Between a robot's side wall and each track wheel sits a spacer on an M6 screw. Measured from the wall's outer face, the wheel's ball bearing starts at 23.5 mm; its inner ring is 6 mm in the bore and 8.2 outside, and its shield and outer ring turn and must not be touched. The nut, 10 mm across flats, pulls on the inside of the 2 mm wall with 2.5 kN, and the track loads the wheel with up to 65 N, 32 mm out. The screw passes through a 6.4 mm hole in the wall. At the two idlers, the front wheels that tighten the track, this is a level slot, 6.4 mm wide and 12.9 long, and the track pulls them rearward along it. Supply 10,000 a year for dry indoor use.

The spacer has to pass 2.5 kN into a narrow ring and keep the wheel square. I turn it from 14 mm 6061-T6 bar and anodise it clear.

A nose 8.2 mm across and 1 mm long touches only the inner ring. Its area is π/4 × (8.2² − 6.4²) = 21 mm², so it carries 121 MPa, well within the alloy.

The wide end bears on the wall over a ring from 8 to 13.4 mm. The track's moment there is 65 × 32 = 2.1 N m. Round a plain hole, the clamping force keeps that ring shut up to about 2,500 × 2.3 mm = 5.7 N m, so the wheel doesn't rock.

An idler's slot takes a piece out of the ring. The worst place is the slot's front end, where the whole piece is missing behind the screw and 72 of the ring's 91 mm² are left. These start to open at about 2,500 × 0.74 mm = 1.85 N m, a little below the track's 2.1. At 2.1 N m some 0.3 mm of the front rim lifts. The force then sits 2.1 / 2.5 = 0.8 mm behind the screw's axis, and the metal beside the slot reaches 5.9 mm back, so the idler doesn't rock either.

The bore is opened to 8 mm for lightness, except for the last 3.5 mm at the nose, which stay at 6.4 to guide the screw. I go no wider than 8, so metal still backs the wall under the nut's face.

CAD program (build123d, mm):

```python
"""Axle spacer. Backs the hull's wall right under the nut's face; its nose bears on the inner ring only."""

from math import radians, tan
from build123d import *

CLEAR = {2.5: 2.9, 3: 3.4, 4: 4.5, 6: 6.4}
TRACK_X = 102
WHEEL_W = 11
WHEEL_BEARING = (6, 8.2, 11.3, 13, 5)  # 686: bore, inner ring, outer ring's bore, outside, width
RECESS = 3
SPACER_D, SPACER_NOSE, SPACER_BORE, SPACER_FLOOR, SPACER_EDGE = 14, 1, 8, 4, 0.3
HULL_W = 140
WALL_X = HULL_W / 2


def outline(points, radius=0.0, sharp=()):
    """A face from its corners, rounded except for those whose numbers are in sharp."""
    face = Face(Wire.make_polygon(points))
    face = face if face.normal_at().Z > 0 else Face(Wire.make_polygon(points[::-1]))
    keep = [Vector(*points[k]) for k in sharp]
    corners = [v for v in face.vertices() if all((Vector(v) - p).length > 1e-6 for p in keep)]
    return face.fillet_2d(radius, corners) if radius else face


def drill_point(d):
    return d / 2 / tan(radians(59))


BEARINGS_X = TRACK_X - RECESS  # the middle of a wheel's two bearings
SPACER_L = BEARINGS_X - WHEEL_W / 2 - WALL_X

r, shoulder, floor, edge = SPACER_D / 2, SPACER_L - SPACER_NOSE, SPACER_L - SPACER_FLOOR, SPACER_EDGE
cone = drill_point(SPACER_BORE) - drill_point(CLEAR[6])
with BuildPart() as spacer:
    with BuildSketch(Plane.XZ):
        add(outline([(SPACER_BORE / 2, 0), (r - edge, 0), (r, edge), (r, shoulder - edge), (r - edge, shoulder), (WHEEL_BEARING[1] / 2, shoulder), (WHEEL_BEARING[1] / 2, SPACER_L),
                     (CLEAR[6] / 2, SPACER_L), (CLEAR[6] / 2, floor + cone), (SPACER_BORE / 2, floor)]))  # drilled out for lightness
    revolve(axis=Axis.Z)

result = spacer.part
```
